- Finger grip for the screw that clamps a hi-hat clutch on its rod.
- Datum: the screw's tip.
- The steel stud is 7.7 mm across from 12.7 mm to its end at 32.5 mm, and knurled where the wing holds it.
- The clutch's body ends 11 mm from the tip at most; the wing must clear it.
- The grip may reach 38 mm from the tip before the clutch grows too wide.
- Fingers must give 1.5 N·m comfortably; a strong hand gives 3 N·m.
- Stick hits, sweat, and a visible surface.
- 6,000 are needed each year.

Casting zinc round the knurled stud makes grip and joint in one shot, and chrome protects the surface.

A 43 mm span lets two fingers press about 18 mm from the axis. There 1.5 N·m takes 42 N from each, and 3 N·m takes 83 N. The blades are 5 mm thick and about 16.5 mm deep at the hub, so even the stronger grip bends them with under 20 MPa. Their rims taper 3° both ways from their middle plane, where the die parts, and their edges are rounded for the fingers.

The hub is 13 mm across, which leaves 2.65 mm of zinc round the stud. It starts 14.9 mm from the tip, 3.9 mm clear of the body, and holds 17.6 mm of stud. A slightly domed end at 37.2 mm closes it over.

The part in CadQuery (millimetres):

```python
"""Wing."""

import cadquery as cq

STUD_D = 7.7
STUD_L = 32.5  # knurled inside the wing
HUB_D, HUB_FROM, HUB_TO = 13, 14.9, 37.2
WING_SPAN, WING_T, WING_ROOT, WING_TIP_FROM, WING_TIP_TO = 43, 5, 18, 23.3, 31.5
WING_CORNER, WING_EDGE, WING_BLEND, HUB_CROWN = 3.5, 1.2, 1, 0.9


def wing_outside():
    """In the stud's frame, the blades along y; drafted both ways from their middle plane."""
    tip = WING_SPAN / 2
    outline = (
        cq.Sketch()
        .segment((tip, WING_TIP_TO), (tip, WING_TIP_FROM))
        .segment((tip, WING_TIP_FROM), (0, WING_ROOT))
        .segment((0, WING_ROOT), (-tip, WING_TIP_FROM))
        .segment((-tip, WING_TIP_FROM), (-tip, WING_TIP_TO))
        .arc((-tip, WING_TIP_TO), (0, HUB_TO - 0.6), (tip, WING_TIP_TO))
        .assemble()
        .vertices()
        .fillet(WING_CORNER)
    )
    blades = (
        cq.Workplane("YZ")
        .placeSketch(outline)
        .extrude(WING_T / 2, taper=3)
        .mirror("YZ", union=True)
        .faces("<X or >X")
        .edges()
        .fillet(WING_EDGE)
    )
    crown = cq.Edge.makeTangentArc(
        cq.Vector(0, HUB_TO, 0), cq.Vector(1, 0, 0), cq.Vector(HUB_D / 2, HUB_TO - HUB_CROWN, 0)
    )
    hub = (
        cq.Sketch()
        .segment((0, HUB_TO), (0, HUB_FROM))
        .segment((0, HUB_FROM), (STUD_D / 2, HUB_FROM))
        .segment((STUD_D / 2, HUB_FROM), (HUB_D / 2, HUB_FROM + 0.2))
        .segment((HUB_D / 2, HUB_FROM + 0.2), (HUB_D / 2, HUB_TO - HUB_CROWN))
        .edge(crown)
        .assemble()
        .vertices(">X")
        .fillet(WING_EDGE)
    )
    # the blend runs where the blades leave the hub
    return (
        cq.Workplane("XZ")
        .placeSketch(hub)
        .revolve(360, (0, 0, 0), (0, 1, 0))
        .union(blades)
        .edges()
        .filter(lambda e: HUB_D / 2 - 1.5 < abs(e.Center().y) < HUB_D / 2 + 0.5)
        .fillet(WING_BLEND)
    )


stud = cq.Workplane("XY").circle(STUD_D / 2).extrude(STUD_L)

result = wing_outside().cut(stud)
```
